We need the upper closure of a toy robot's waist, on which the torso stands and turns by hand. Take the top face as datum and measure depths downward.

- Waist shell, of ABS: a recess of 16.2 mm radius down to a ledge at 1.6 mm, then a bore of 14.7 mm radius. The waist's outer edge starts to round off at 15.3 mm radius, with a 2.2 mm radius.
- Torso: a flat underside with a central stub 10 mm across and 0.9 mm high.
- Magnet: a loose 6 mm ball on the axis, as near the top as is safe, free to roll over. It meets a like ball in the torso with 1.9 N.
- Cap for the ball: plug 6.56 mm across and 1 mm long, flange 8.8 mm across.

Inside, keep within 15 mm depth. The face takes 110 N when a child leans on the toy, and the ball must stay in after drops. Yearly need: 100,000.

The stub needs a socket, and I make it 10.3 mm across and 1 mm deep, so that the torso's flat underside carries the push and the stub only guides. Sunk into a 1.6 mm plate, that socket would leave 0.6 mm, so the wall is built up behind it.

The ball sits directly under the socket's floor. Its chamber is 6.5 mm wide with an arched end, 1 mm of plastic at the crown and 7.5 mm of depth once capped. Six ribs fall from the chamber's tube to the edge and stiffen the plate.

ABS welds cleanly to the shell, and the shape moulds in a straight pull. The rim is 16.08 mm in radius, 0.12 mm inside the recess, and its outer edge follows the shell's rounding. A lip enters the bore by 2 mm and centres the part. Outside the lip, a ring bead welds to the ledge, so the seam lies in the end face.

CAD program (build123d, mm):

```python
"""Waist top. The upper lid, with the socket and magnet for the torso. Drawn upside down: the top face is at z = 0, and z is the depth below it."""

import functools
import math
from build123d import *

WALL = 1.6
SKIN = 1.0  # wall over a ball magnet, at the thinnest point of its rounded seat
RIB, RIB_ROOT = 1.0, 1.15
ROOT_R = 0.4
DRAFT = 1  # degrees
FINE_DRAFT = 0.6  # on ribs
PLAY = 0.12  # a side, in step joints and round plugs
LIP_H = 2.0  # centres a round lid in its bore, inside the weld
BEAD_W, BEAD_TIP, BEAD_H = 0.5, 0.1, 0.25  # energy director: welding melts it flat, and the seam closes by its height
LEAD_IN = 0.3
BALL_D = 6  # loose: it rolls over to suit its neighbour, even while another ball in its block draws it against the cap
CHAMBER_D, CHAMBER_H, SEAT_R = BALL_D + 0.5, BALL_D + 1.5, 2.8
PLUG_H = 1.0
CASING_H = SKIN + CHAMBER_H + PLUG_H  # from the outside of the skin to the mouth that the cap closes
CASING_TAPER = 2 * (CHAMBER_H + PLUG_H) * math.tan(math.radians(DRAFT))
MOUTH_D = CHAMBER_D + CASING_TAPER
CASING_D = MOUTH_D + 2 * RIB
CASING_ROOT_D = CASING_D + CASING_TAPER
GUSSETS, GUSSET_R, GUSSET_END_H = 6, 20.2, 1.6  # they carry a push from a casing out to the wall
STUB_D, STUB_H = 10, 0.9
SOCKET_D, SOCKET_H = STUB_D + 0.3, STUB_H + 0.1  # the stub turns freely and stays off the floor
STUB, SOCKET = -STUB_H, SOCKET_H  # how far behind its joining face the skin over a magnet begins
DIMPLE_D, DIMPLE_H = 2.4, 0.5  # the stump of a pin gate lies sunk in it
DIMPLE_AT = {STUB: (3.4, 0, STUB), SOCKET: (10, 0, 0)}  # in the thick rim of a stub, or beside a socket
WAIST_H = 33.5
SEAT_D = 30
SKIRT_CORNER, SKIRT_MID, SKIRT_EDGE_R = (21.1, 1.9), (16.9, 10.7), 3
THROAT, THROAT_BLEND_R = (10.8, 19.5), 2.5
BOWL_CORNER_R, BOWL_MID, BOWL_EDGE_R = 17.8, (15.2, 25.3), 2.2
TOP_SEAM = (16.2, WALL)
WAIST_LEDGE = 1.5
UP = (Align.CENTER, Align.CENTER, Align.MIN)
FROM_CORNER = (Align.MIN, Align.MIN)


def tan(degrees):
    return math.tan(math.radians(degrees))


def nearest(shape, *points):
    """The corners of a sketch that lie nearest to these points."""
    return [shape.vertices().sort_by_distance(point)[0] for point in points]


def drafted(sketch, start, end, angle):
    """A prism from height start to height end, that narrows by the draft angle on its way."""
    with BuildPart() as prism:
        extrude(Pos(Z=start) * sketch, abs(end - start), dir=(0, 0, 1))
        draft(prism.faces().filter_by(Plane.XY, reverse=True), Plane.XY.offset(start), angle)
        if end < start:
            mirror(about=Plane.XY.offset(start), mode=Mode.REPLACE)
    return prism.part


def ring_bead(radius, z):
    """An energy director that stands on a round seam."""
    with BuildPart() as bead:
        with BuildSketch(Plane.XZ):
            with Locations((radius, z)):
                Polygon((-BEAD_W / 2, 0), (BEAD_W / 2, 0), (BEAD_TIP / 2, BEAD_H), (-BEAD_TIP / 2, BEAD_H), align=None)
        revolve(axis=Axis.Z)
    return bead.part


def stub(height=STUB_H):
    """The pilot that keeps a joint on its axis, with a lead-in."""
    with BuildPart() as pilot:
        with Locations((0, 0, -height)):
            Cylinder(STUB_D / 2, height, align=UP)
        chamfer(pilot.edges().sort_by(Axis.Z)[0], LEAD_IN)
    return pilot.part


def socket():
    """The recess that a stub turns in, with a lead-in."""
    with BuildPart() as recess:
        Cone(SOCKET_D / 2 + SOCKET_H * tan(DRAFT), SOCKET_D / 2, SOCKET_H, align=UP)
        fillet(recess.edges().sort_by(Axis.Z)[-1], LEAD_IN)
        Cone(SOCKET_D / 2 + LEAD_IN, SOCKET_D / 2, LEAD_IN, align=UP)
    return recess.part


def dimple(level):
    """The hollow round a pin gate."""
    with BuildPart() as hollow:
        with Locations(DIMPLE_AT[level]):
            Cone(DIMPLE_D / 2, (DIMPLE_D - DIMPLE_H) / 2, DIMPLE_H, align=UP)
    return hollow.part


def casing(level):
    """The tube round a ball magnet, behind a stub or a socket."""
    with BuildPart() as tube:
        with Locations((0, 0, level + SKIN)):
            Cone(CASING_ROOT_D / 2, CASING_D / 2, CHAMBER_H + PLUG_H, align=UP)
    return tube.part


def chamber(level):
    """The room in that tube; its rounded seat arches the skin."""
    with BuildPart() as room:
        with Locations((0, 0, level + SKIN)):
            Cone(CHAMBER_D / 2, MOUTH_D / 2, CHAMBER_H + PLUG_H, align=UP)
        fillet(room.edges().filter_by(GeomType.CIRCLE).sort_by(Axis.Z)[0], SEAT_R)
    return room.part


def gussets(top, reach):
    """A star of ribs, highest at the casing."""
    with BuildSketch() as rib:
        with Locations((MOUTH_D / 2, 0)):
            Rectangle(reach, RIB_ROOT, align=(Align.MIN, Align.CENTER))
    with BuildPart() as star:
        with PolarLocations(0, GUSSETS, start_angle=90):
            add(drafted(rib.sketch, WALL, top, FINE_DRAFT))
        with BuildSketch(Plane.XZ):
            Polygon((0, 0), (reach, 0), (reach, WALL + GUSSET_END_H), (CASING_D / 2, top), (0, top), align=None)
        revolve(axis=Axis.Z, mode=Mode.INTERSECT)
    return star.part


def backing(level, reach=GUSSET_R):
    """What stands behind a round joining face: the casing with its rounded root, the gussets, and the wall made good behind a socket and its dimple."""
    root_r, root_z = SOCKET_D / 2 + RIB, WALL + max(level, 0)
    with BuildPart() as root:
        add(casing(level))
        Cylinder(root_r, root_z, align=UP)
        fillet(root.edges().filter_by_position(Axis.Z, root_z - PLAY, root_z + PLAY).sort_by(SortBy.RADIUS)[0], ROOT_R)
        split(bisect_by=Plane.XY.offset(WALL))
    with BuildPart() as back:
        add([root.part, gussets(level + CASING_H - ROOT_R, reach)])
        if level == SOCKET:
            with Locations((0, 0, WALL)):
                Cone(root_r + SOCKET_H, root_r, SOCKET_H, align=UP)
                with Locations(DIMPLE_AT[level]):
                    Cone(DIMPLE_D / 2 + 2 * DIMPLE_H, DIMPLE_D / 2, DIMPLE_H, align=UP)
    return back.part


def joining_face(wall, level, reach=GUSSET_R):
    """A moulding whose flat wall at z = 0 gets a stub or a socket, a magnet chamber and a gate dimple."""
    with BuildPart() as face:
        add(wall)
        add(backing(level, reach))
        if level == STUB:
            add(stub())
        else:
            add(socket(), mode=Mode.SUBTRACT)
        add([chamber(level), dimple(level)], mode=Mode.SUBTRACT)
    return face.part


def round_lid(profile, edge_r, seam_z, bore_r, level):
    """The end of a round block's profile, as a lid: its bead meets the land outside the bore, and its lip enters the bore."""
    lip_r = bore_r - LIP_H * tan(DRAFT) - PLAY
    with BuildPart() as plate:
        with BuildSketch(Plane.XZ) as section:
            add(profile)
            Rectangle(edge_r, seam_z, align=FROM_CORNER, mode=Mode.INTERSECT)
            with Locations((0, WALL)):
                Rectangle(lip_r, seam_z + LIP_H - WALL, align=FROM_CORNER)
                Rectangle(lip_r - RIB, seam_z + LIP_H, align=FROM_CORNER, mode=Mode.SUBTRACT)
            chamfer(nearest(section, (lip_r, seam_z + LIP_H)), LEAD_IN)
            fillet(nearest(section, (lip_r - RIB, WALL)), ROOT_R)
        revolve(axis=Axis.Z)
        add(ring_bead(bore_r + RIB / 2 + PLAY, seam_z))
    return joining_face(plate.part, level, lip_r - RIB / 2)


@functools.cache
def waist_profile():
    """Half the hourglass."""
    bowl = (BOWL_CORNER_R, WAIST_H)
    with BuildSketch() as profile:
        with BuildLine():
            ThreePointArc(SKIRT_CORNER, SKIRT_MID, THROAT)
            ThreePointArc(THROAT, BOWL_MID, bowl)
            Polyline(bowl, (0, WAIST_H), (0, 0), (SEAT_D / 2, 0), SKIRT_CORNER)
        make_face()
        fillet(nearest(profile, SKIRT_CORNER), SKIRT_EDGE_R)
        fillet(nearest(profile, THROAT), THROAT_BLEND_R)
        fillet(nearest(profile, bowl), BOWL_EDGE_R)
    return profile.sketch


def upended(sketch):
    """A half section of the waist, turned end for end."""
    return mirror(sketch, Plane.XZ.offset(-WAIST_H / 2), mode=Mode.PRIVATE)


profile = upended(waist_profile())
seam = TOP_SEAM
level = SOCKET

r, z = seam

result = round_lid(profile, r - PLAY, z, r - WAIST_LEDGE, level)
```
